Datum: the ball's centre. The flow runs along y, the stem points up z.

- Houses a 44 mm ball that throttles building water, 10 bar.
- End pieces bolt on at y = ±28 with four through M5 bolts on a 44 × 44 mm square. Their 45.9 mm spigots enter 11 mm, each with an O-ring.
- Stem: 13.9 mm, with an O-ring of 2 mm cord at z = 28. Its 18 mm collar spans z = 33.7 to 36.7, with a 1 mm washer on top.
- A 4.8 mm cover plate seats at z = 38. Its four M5 screws, 24 mm apart in x and 38 in y, reach 7.2 mm in and pass on the actuator's 10 Nm.
- Room: 39 mm below the centre, 44 to either side.
- One per unit, 400 a year.

I mill the body from 316 bar; at 400 a year a casting's tooling wouldn't pay. It is 64 mm wide, 56 long and 70 high, 32 of that below the centre, which leaves 7 mm underneath.

A 46 mm bore runs right through. It passes the ball and takes both spigots, so the two seats line up. The 5.5 mm bolt holes keep 5.4 mm of metal to this bore and 7.2 to the outside.

The stem's hole is reamed to 14 mm. Above it a 19 mm counterbore, 4.3 deep, holds collar and washer with 0.3 mm of end play under the cover plate. Chamfers of 1 mm on the main bore and 0.7 on the stem's let the O-rings enter uncut.

The plate's M5 threads are 9 mm deep and stop about 8 mm above the bore. The actuator's 10 Nm puts only some 110 N on each screw.

CAD program (FreeCAD, mm):

```python
"""Valve body."""

import FreeCAD as App
import Part
from FreeCAD import Vector

CLEAR = {3: 3.4, 4: 4.5, 5: 5.5, 6: 6.6}
VALVE_W = 64
VALVE_L = 56
VALVE_TOP = 38
VALVE_BORE = 46
VALVE_BOLTS = 44
STEM_D = 14
COLLAR_D = 18
COLLAR_SEAT = 4.3
GLAND_SCREWS = (24, 38)
LEAD_IN = 1
STEM_LEAD_IN = 0.7

GLAND_THREAD_L = 9

UP = Vector(0, 0, 1)
ALONG = Vector(0, 1, 0)

body = Part.makeBox(
    VALVE_W,
    VALVE_L,
    VALVE_W / 2 + VALVE_TOP,
    Vector(-VALVE_W / 2, -VALVE_L / 2, -VALVE_W / 2),
)
body = body.cut(
    Part.makeCylinder(VALVE_BORE / 2, VALVE_L, Vector(0, -VALVE_L / 2, 0), ALONG)
)
bore_rims = [e for e in body.Edges if isinstance(e.Curve, Part.Circle)]
body = body.makeChamfer(LEAD_IN, bore_rims)

bolt_holes = [
    Part.makeCylinder(CLEAR[5] / 2, VALVE_L, Vector(x, -VALVE_L / 2, z), ALONG)
    for x in (-VALVE_BOLTS / 2, VALVE_BOLTS / 2)
    for z in (-VALVE_BOLTS / 2, VALVE_BOLTS / 2)
]
body = body.cut(bolt_holes)

stem_hole = Part.makeCylinder(STEM_D / 2, VALVE_TOP, Vector(0, 0, 0), UP)
collar_seat = Part.makeCylinder(
    (COLLAR_D + 1) / 2, COLLAR_SEAT, Vector(0, 0, VALVE_TOP - COLLAR_SEAT), UP
)
body = body.cut(stem_hole).cut(collar_seat)
stem_rim = [
    e
    for e in body.Edges
    if isinstance(e.Curve, Part.Circle) and abs(e.Curve.Radius - STEM_D / 2) < 1e-4
]
body = body.makeChamfer(STEM_LEAD_IN, stem_rim)

gland_holes = [
    Part.makeCylinder(
        5 / 2, GLAND_THREAD_L, Vector(x, y, VALVE_TOP - GLAND_THREAD_L), UP
    )
    for x in (-GLAND_SCREWS[0] / 2, GLAND_SCREWS[0] / 2)
    for y in (-GLAND_SCREWS[1] / 2, GLAND_SCREWS[1] / 2)
]
body = body.cut(gland_holes)

result = body
Part.show(result)
```
